Please design a one-piece bellows vacuum cup that lifts eggs by the pointed end where headroom is short.

Datum is the underside of the fitting's flat collar. Below it come a 6.35 mm stem, 4 mm long, and a rounded barb 7.5 mm across and 3 mm long, so the nose is 7 mm down. The cup pushes on by hand and may reach 27 mm below the collar.

Shell tips have a radius of about 20 mm, or 12 mm at a sharp point. The cup must draw the egg up at least 5 mm, follow a 10° lean, and never let the shell touch the barb or shut off the air. It holds 2.2 N, safety included, at 0.3 bar of vacuum and must bear 0.45 bar.

Expect food contact, ozone, UV and a daily 60 °C wash. We need 100,000 a year.

Ozone and food contact point to silicone, at 45 Shore A. The cup is compression moulded round a loose core, which also forms the sealing edge.

The bore is 5.5 mm, so it stretches 15% over the stem. Below it a pocket, 9 mm across and 6.5 mm deep, leaves 3.5 mm under the barb. A 12 mm tip enters 1.1 mm, so 2.4 mm stays clear. Four grooves in the pocket's rim let air past a seated shell.

That leaves height for one fold, 26 mm across, over a 20 mm waist. The lip is a 33 mm cone at 41° to its plane, with a wall from 0.7 mm at the edge to 1 mm at the waist. A 20 mm tip seals on a 26 mm circle and rises about 7.5 mm before it meets the neck's underside. A 12 mm tip starts higher, with its top 10.1 mm above the lip's edge. It stops 1.1 mm inside the pocket, whose rim is at 14.5 mm, so it rises 14.5 + 1.1 − 10.1 = 5.5 mm, over the 5 mm asked. With the neck and its pocket 1 mm lower over the fold, it would rise only about 4.5 mm. Even the 17 mm inner waist would hold 227 mm² × 0.03 MPa = 6.8 N. The cup is 25 mm tall, within the 27 mm allowed.

The model, in FreeCAD:

```python
"""Yellow cup, standing on its lip at z = 0; the fitting's collar rests on the neck's face at z = 25."""

import math
import FreeCAD as App
import Part
from FreeCAD import Vector

LIP_LAND = 0.5  # the flat in which a thin lip ends
BORE_LEAD = 0.5  # lead-in: the bore's mouth is wider than the stem
ROOT_FILLET = 0.5
BARB_D, BARB_LENGTH = 7.5, 3  # at most
POCKET_D = BARB_D + 1.5  # room round the barb
YELLOW_HEIGHT = 25
YELLOW_NECK_D, YELLOW_NECK_Z, YELLOW_NECK_EDGE = 15.5, 16, 1.3  # high enough over the fold for a 12 mm tip to rise 5 mm
YELLOW_FOLD = (26, 10.4, 0.6)
YELLOW_WAIST = (20, 6.8, 0.6)
YELLOW_LIP_D = 33
YELLOW_BORE_D = 5.5  # stretches 15% over a 6.35 mm stem, 7 mm long with its barb
YELLOW_BORE_LENGTH = 4
YELLOW_POCKET_DEPTH = BARB_LENGTH + 3.5  # a pointed shell comes 1 mm into it at full stroke, and stays clear of the barb
YELLOW_CROWN_D = 13  # the neck's underside, on which the shell stops
GROOVE_COUNT, GROOVE_WIDTH, GROOVE_DEPTH = 4, 1.5, 2  # across the crown, so that the shell can't shut the pocket
YELLOW_FOLD_WALL = 1.5  # along a radius; about 1 mm square to the flank


def crest(d, z, radius):
    """A bend that bulges outward, as (distance of its centre from the axis, height, signed radius)."""
    return d / 2 - radius, z, radius


def waist(d, z, radius):
    """A bend that is drawn inward."""
    return d / 2 + radius, z, -radius


def corner(d, z):
    return d / 2, z, 0


def narrowed(bend, by):
    """The same bend, so much nearer the axis."""
    return bend[0] - by, bend[1], bend[2]


def flank(lower, upper):
    """The two ends of the straight line that is tangent to both bends."""
    (r0, z0, radius0), (r1, z1, radius1) = lower, upper
    way = math.atan2(z1 - z0, r1 - r0) - math.asin((radius1 - radius0) / math.hypot(r1 - r0, z1 - z0))
    outward = Vector(math.sin(way), 0, -math.cos(way))
    return Vector(r0, 0, z0) + outward * radius0, Vector(r1, 0, z1) + outward * radius1


def half_section(*bends):
    """Flanks and tangent arcs through the bends from bottom to top, closed along the axis."""
    flanks = [flank(lower, upper) for lower, upper in zip(bends, bends[1:])]
    bottom, top = flanks[0][0], flanks[-1][1]
    edges = []
    for i, (start, end) in enumerate(flanks):
        edges.append(Part.LineSegment(start, end).toShape())
        r, z, radius = bends[i + 1]
        if radius:
            onward = flanks[i + 1][0]
            centre = Vector(r, 0, z)
            middle = (end - centre) + (onward - centre)
            middle.normalize()
            edges.append(Part.Arc(end, centre + middle * abs(radius), onward).toShape())
    edges += Part.makePolygon([top, Vector(0, 0, top.z), Vector(0, 0, bottom.z), bottom]).Edges
    return Part.Face(Part.Wire(edges))


def circles(shape, z):
    """The round edges at that height."""
    return [e for e in shape.Edges if isinstance(e.Curve, Part.Circle) and abs(e.Curve.Center.z - z) < 0.01]


YELLOW_MOUTH = corner(YELLOW_LIP_D - 2 * LIP_LAND, 0)
YELLOW_BELLOWS = [waist(*YELLOW_WAIST), crest(*YELLOW_FOLD)]
YELLOW_INNER_BELLOWS = [narrowed(b, YELLOW_FOLD_WALL) for b in YELLOW_BELLOWS]

skin = half_section(
    corner(YELLOW_LIP_D, 0), corner(YELLOW_LIP_D, LIP_LAND), *YELLOW_BELLOWS,
    corner(YELLOW_NECK_D, YELLOW_NECK_Z), corner(YELLOW_NECK_D, YELLOW_HEIGHT),
)
shoulder_z = YELLOW_HEIGHT - YELLOW_BORE_LENGTH
crown_z = shoulder_z - YELLOW_POCKET_DEPTH
inside = half_section(
    YELLOW_MOUTH, *YELLOW_INNER_BELLOWS, corner(YELLOW_CROWN_D, crown_z),
    waist(POCKET_D, crown_z + ROOT_FILLET, ROOT_FILLET), crest(POCKET_D, shoulder_z - ROOT_FILLET, ROOT_FILLET),
    corner(YELLOW_BORE_D, shoulder_z),
)
origin, axis = Vector(0, 0, 0), Vector(0, 0, 1)
cup = skin.revolve(origin, axis, 360)
cup = cup.makeFillet(YELLOW_NECK_EDGE, circles(cup, YELLOW_HEIGHT))
cup = cup.makeFillet(ROOT_FILLET, circles(cup, YELLOW_NECK_Z))
cup = cup.cut(inside.revolve(origin, axis, 360))

# Each groove rises from the crown into the pocket
y = -GROOVE_WIDTH / 2
groove = Part.Face(Part.makePolygon([
    Vector(BARB_D / 2, y, crown_z),
    Vector(YELLOW_CROWN_D / 2 - ROOT_FILLET, y, crown_z),
    Vector(BARB_D / 2, y, crown_z + GROOVE_DEPTH),
    Vector(BARB_D / 2, y, crown_z),
])).extrude(Vector(0, GROOVE_WIDTH, 0))
for k in range(GROOVE_COUNT):
    cup = cup.cut(groove.rotated(origin, axis, (k + 0.5) * 360 / GROOVE_COUNT))

bore = Part.makeCylinder(YELLOW_BORE_D / 2, YELLOW_BORE_LENGTH, Vector(0, 0, shoulder_z))
lead = Part.makeCone(YELLOW_BORE_D / 2, YELLOW_BORE_D / 2 + BORE_LEAD, BORE_LEAD, Vector(0, 0, YELLOW_HEIGHT - BORE_LEAD))
cup = cup.cut(bore).cut(lead)

result = cup.removeSplitter()
Part.show(result)
```
